Design the first pinion and its shaft after the spring barrel of an eight-day clock. Each clock has one for the time and one for the strike: 600 a year.

Measure along the shaft from the front plate's inner face. The plates are 2.5 mm thick brass with inner faces 27 mm apart and 1.5 mm pivot holes. The barrel has 84 teeth of module 0.4, set inward by 0.4 module. They lie from 20.6 to 24.2 mm, and the barrel's axis is 19.2 mm away. The shaft also carries a brass wheel, 1.2 mm thick with a 2.0 mm bore, which must run between 25 and 26.5 mm and never slip.

A fully wound spring gives about 500 N mm at the barrel, so its teeth push with 30 N. The shaft turns about once in nine hours, with a drop of oil at each pivot.

The centre distance settles the pinion: 19.2 mm at module 0.4 leaves 12 leaves, a step of 7:1. They are shifted outward by 0.4 module, to match the barrel and to avoid undercut. The leaves run from 19 to 25.2 mm, so the barrel's teeth stay on them with end play.

Pinion and shaft are one piece of C45 steel, turned, hobbed, hardened and ground. The shaft is 2.025 mm, a press fit in the wheel's bore, and the wheel seats against the end of the leaves. The root of the leaves is about 4.1 mm across, so the hob runs out clear of the shaft.

Pivots of 1.45 mm run with 0.05 mm of play, and the shoulders leave 0.1 mm at each plate. The front plate carries about 5 N. At the front end of the pinion, 19 mm away, that bends the shaft by 97 N mm, or 120 MPa.

The model, in OpenSCAD:

```openscad
// Second arbor, along z. The front plate's inner face is at z = -14, and the back plate lies toward +z.

$fn = 96;

RUN = 0.05;
SHAKE = 0.1;
TIGHT = 0.025;  // on a pressed shaft, for a hole of 2
PLATE_T = 2.5;
FRONT = -14;
GAP = 27;
BACK = FRONT + GAP;
FACE = FRONT - PLATE_T;
REAR = FRONT + GAP + PLATE_T;
SHIFT = 0.4;
LEAF_TIP = 0.8;
BARREL_PINION = [12, 0.4];
HEAVY = 1.5;
MEDIUM = 2;
SECOND_PINION = [5, 11.2];

function polar(centre, radius, angle) = centre + radius * [cos(angle), sin(angle)];

// A shaft that is pressed into a reamed hole d.
function tight(d) = d + TIGHT;

// The centre of the circle through a, b and c.
function circumcentre(a, b, c) =
    let (u = b - a, v = c - a, uu = u * u, vv = v * v)
    a + [v.y * uu - u.y * vv, u.x * vv - v.x * uu] / (2 * cross(u, v));

// Points on the arc from a through b to c, for arcs under a half turn.
function arc(a, b, c, steps = 12) =
    let (
        o = circumcentre(a, b, c),
        p = a - o,
        q = c - o,
        from = atan2(p.y, p.x),
        sweep = atan2(cross(p, q), p * q)
    )
    [for (i = [0:steps]) polar(o, norm(p), from + sweep * i / steps)];

// The involute function, in degrees.
function inv(angle) = tan(angle) * 180 / PI - angle;

// A turned shape along z: from start, each [diameter, up to].
module stepped(start, steps) {
    last = len(steps) - 1;
    rotate_extrude()
        polygon([
            [0, start],
            for (i = [0:last])
                each [
                    [steps[i][0] / 2, i == 0 ? start : steps[i - 1][1]],
                    [steps[i][0] / 2, steps[i][1]]
                ],
            [0, steps[last][1]]
        ]);
}

// A gear from z0 to z1, with a tooth on +x.
module gear(size, shift, z0, z1, addendum = 1) {
    n = size[0];
    module_size = size[1];
    angle = 20;
    tip = module_size * (n / 2 + addendum + shift);
    root = tip - module_size * (addendum + 1.25);
    base = module_size * n / 2 * cos(angle);
    middle = (root + tip) / 2;

    function flank(r, side, k) =
        let (
            roll = acos(min(1, base / r)),
            half = (90 + 2 * shift * tan(angle) * 180 / PI) / n + inv(angle) - inv(roll)
        )
        polar([0, 0], r, 360 * k / n + side * half);

    translate([0, 0, z0])
        linear_extrude(z1 - z0)
            polygon([
                for (k = [0:n - 1])
                    each concat(
                        arc(flank(root, -1, k), flank(middle, -1, k), flank(tip, -1, k)),
                        arc(flank(tip, 1, k), flank(middle, 1, k), flank(root, 1, k))
                    )
            ]);
}

module arbor(d, front_hole, rear_hole, pinion, at, start = FACE + 3 * SHAKE, end = REAR - 3 * SHAKE) {
    union() {
        stepped(start, [
            [front_hole - RUN, FRONT + SHAKE],
            [d, BACK - SHAKE],
            [rear_hole - RUN, end]
        ]);
        gear(pinion, SHIFT, at[0], at[1], addendum = LEAF_TIP);
    }
}

arbor(tight(MEDIUM), HEAVY, HEAVY, BARREL_PINION, SECOND_PINION);
```
